Each driven wheel of our robot hangs on a sprung arm, which is yours: two per robot, 400 a year. The datum is the wheel's axle; x runs rearward, z up.

The arm pivots at x −210, z −7 in a fork 37 mm wide, on two flanged bushes of 20 mm outside diameter with 3 mm flanges. The axle's end is 20 mm round and 30 mm long, with a flat 8 mm below its centre. A flat cap clamps it from below with four M6 screws, 38 × 15 mm apart. Two M5 screws at x ±36 hold the brake.

At x 60 a 26 mm spring presses down from z 15 with up to 150 N, round an upright 8 mm rod. A nut on the rod has its top at z −24. A buffer at x −70, top z −25, must stop the droop near 4 degrees.

The wheel bears 230 N, 74 mm outboard of the arm.

The offset wheel twists the arm with 230 × 0.074 = 17 N m, and any error between pivot and axle tilts the wheel. So I mill the arm from solid 6061 and cut outline, axle seat and pivot bore in one set-up. It is 30 mm wide; with both bush flanges that leaves 1 mm of end play in the fork.

The axle lies in a half-round seat that is open below. The underside there is at −7.5 mm, so the axle's flat stands 0.5 mm proud and the cap grips the axle, not the arm.

Further forward the belly goes down to −15 mm, which meets the buffer at about 3.8 degrees. At the tail the underside rises to −2 mm. The tail drops 18 mm at full droop, and at −7.5 it would hit the rod's nut.

The spring sits in a pocket 3 mm deep, and a 14 mm hole lets the rod pass as the arm swings. Two slots lighten the front.

The model, in CadQuery:

```python
"""Rocker."""

import cadquery as cq

axle_z = 85
axle_d = 20
brake_holes = 72
rocker_w = 30
rocker_arm = 210
pivot_z = 78
rocker_boss_r = 15
rocker_top = 18
rocker_tail = 76
rocker_belly, rocker_under, rocker_heel, rocker_step_x, rocker_step_l, rocker_heel_x = 15, 7.5, 2, -56, 12, 42  # its underside below the axle: ahead of it, at the clamp and at the tail
rocker_slots = ((-152, -2, 56, 13), (-85, 1, 56, 13))  # x, z, length, height
spring_x = 60
spring_pocket_d = 26.6
spring_sink = 3
rod_hole_d = 14
cap_holes = (38, 15)
bush_d = 20
CLEAR = {2.5: 2.9, 3: 3.4, 4: 4.5, 5: 5.5, 6: 6.6, 8: 9}


def outline(points):
    """A closed polygon; the third number in a point is the radius of that corner."""
    corners = [p[:2] for p in points]
    sketch = cq.Sketch().polygon([*corners, corners[0]])
    for x, y, radius in points:
        sketch = sketch.vertices(cq.selectors.NearestToPointSelector((x, y, 0))).fillet(radius).reset()
    return sketch


rocker_pivot = (-rocker_arm, pivot_z - axle_z)


def rocker_outline():
    (x, z), r = rocker_pivot, rocker_boss_r
    edge = [(x - r, z - r, r - 1), (x + r, z - r, 20), (x + 3 * r, -rocker_belly, 20), (rocker_step_x, -rocker_belly, 6), (rocker_step_x + rocker_step_l, -rocker_under, 12),
            (rocker_heel_x, -rocker_under, 6), (rocker_heel_x + rocker_step_l, -rocker_heel, 12), (rocker_tail, -rocker_heel, 2), (rocker_tail, rocker_top, 2),
            (rocker_step_x, rocker_top, 20), (x - r, z + r, r - 1)]
    return outline(edge)


face = cq.Workplane("XZ", origin=(0, -rocker_w / 2, 0))
top = cq.Workplane("XY", origin=(0, 0, rocker_top))

# the axle seat, open downward
axle_seat = (
    face.moveTo(-axle_d / 2, -axle_d)
    .lineTo(-axle_d / 2, 0)
    .threePointArc((0, axle_d / 2), (axle_d / 2, 0))
    .lineTo(axle_d / 2, -axle_d)
    .close()
    .extrude(-rocker_w)
)
rocker = face.placeSketch(rocker_outline()).extrude(-rocker_w).cut(axle_seat)

for x, z, length, height in rocker_slots:
    rocker = rocker.cut(face.center(x, z).slot2D(length, height).extrude(-rocker_w))

rocker = (
    rocker.copyWorkplane(face)
    .pushPoints([rocker_pivot])
    .hole(bush_d)
    .pushPoints([(-brake_holes / 2, 0), (brake_holes / 2, 0)])
    .hole(CLEAR[5])
)
rocker = (
    rocker.copyWorkplane(top)
    .rarray(*cap_holes, 2, 2)
    .hole(6)
    .pushPoints([(spring_x, 0)])
    .cboreHole(rod_hole_d, spring_pocket_d, spring_sink)
)

result = rocker
```
